A hybrid stepper's rotor has two toothed steel cups with a ring magnet between them. Each cup is 14 sheets of 0.5 mm, and this is the sheet that touches the magnet.

Measured from the shaft's axis: the magnet is 23 mm outside and 5.4 mm inside, and needs a flat face. The thirteen sheets behind this one lock together with round pegs. The last of them presents three pegs, 1.52 mm in diameter and 0.25 mm high, at 8.5 mm radius and at 60°, 180° and 300°. Its rim has fifty tooth gaps, one of them centred at 180°, and the teeth must run on in line through this sheet. The shaft's seat is 5.14 mm. Outside is a stator bore of 26 mm with teeth at 7.2° pitch, separated by gaps 0.98 mm wide; keep 0.06 mm of air. The motor holds 0.45 N m at standstill over 28 sheets, and has about 0.2 N m left at its top speed of 1,000 rpm. Quantity: 40,000 a year.

This sheet has to close the cup with a flat face, so it has holes for its neighbour's pegs but no pegs of its own. The three holes are 1.50 mm, which gives the 1.52 mm pegs 0.02 mm of grip. They go right through, and the 0.25 mm pegs stay below the magnet's face.

It is stamped from 0.5 mm M400-50A in the same progressive die as the rest of the cup, with the peg punches held back, so it needs no die of its own.

The outside is 26 - 2 x 0.06 = 25.88 mm. Fifty gaps at 7.2° match the stator's pitch. One is centred at 180°, in line with a peg hole, so the teeth line up with the neighbour's. Each is 0.98 mm wide and 0.5 mm deep with rounded corners, so that the teeth widen toward their roots, where the flux gathers.

The 5.1 mm bore presses on the shaft by 0.04 mm. That is enough for this sheet's share of the torque, 450 / 28 = 16 N mm.

The part in build123d (millimetres):

```python
"""Rotor end lamination."""

import math
from build123d import *

SHEET = 0.5
ROTOR_BORE = 5.1
BORE = 26
AIR_GAP = 0.06
ROTOR_TEETH = 50
TOOTH_GAP, TOOTH_DEPTH, TOOTH_ROOT = 0.98, 0.5, 0.45  # half-round gaps, so that the teeth widen toward their roots
DIMPLE_D, DIMPLE_H, DIMPLE_GRIP = 1.5, 0.25, 0.02
ROTOR_D = BORE - 2 * AIR_GAP
ROTOR_DIMPLES, ROTOR_DIMPLE_R = 3, 8.5
ROTOR_TURN = 180  # of each sheet against the one before


def polar(r, degrees):
    return r * math.cos(math.radians(degrees)), r * math.sin(math.radians(degrees))


CUP_PEGS, CUP_PEG_HOLES = ([polar(ROTOR_DIMPLE_R, 360 / ROTOR_DIMPLES * k + turn) for k in range(ROTOR_DIMPLES)] for turn in (0, ROTOR_TURN))
UP = (Align.CENTER, Align.CENTER, Align.MIN)


def rotor_outline():
    with BuildSketch() as sheet:
        Circle(ROTOR_D / 2)
        Circle(ROTOR_BORE / 2, mode=Mode.SUBTRACT)
        with PolarLocations(ROTOR_D / 2, ROTOR_TEETH):
            RectangleRounded(2 * TOOTH_DEPTH, TOOTH_GAP, TOOTH_ROOT, mode=Mode.SUBTRACT)
    return sheet.sketch


outline = rotor_outline()
holes = CUP_PEG_HOLES
pegs = ()

peg = (DIMPLE_D + DIMPLE_GRIP) / 2
with BuildPart() as sheet:
    extrude(outline, amount=SHEET)
    with Locations(*holes):
        Hole(DIMPLE_D / 2)
    if pegs:
        with Locations(*pegs):
            Cylinder(peg, SHEET + DIMPLE_H, align=UP)
            Cylinder(peg, DIMPLE_H, align=UP, mode=Mode.SUBTRACT)

result = sheet.part
```
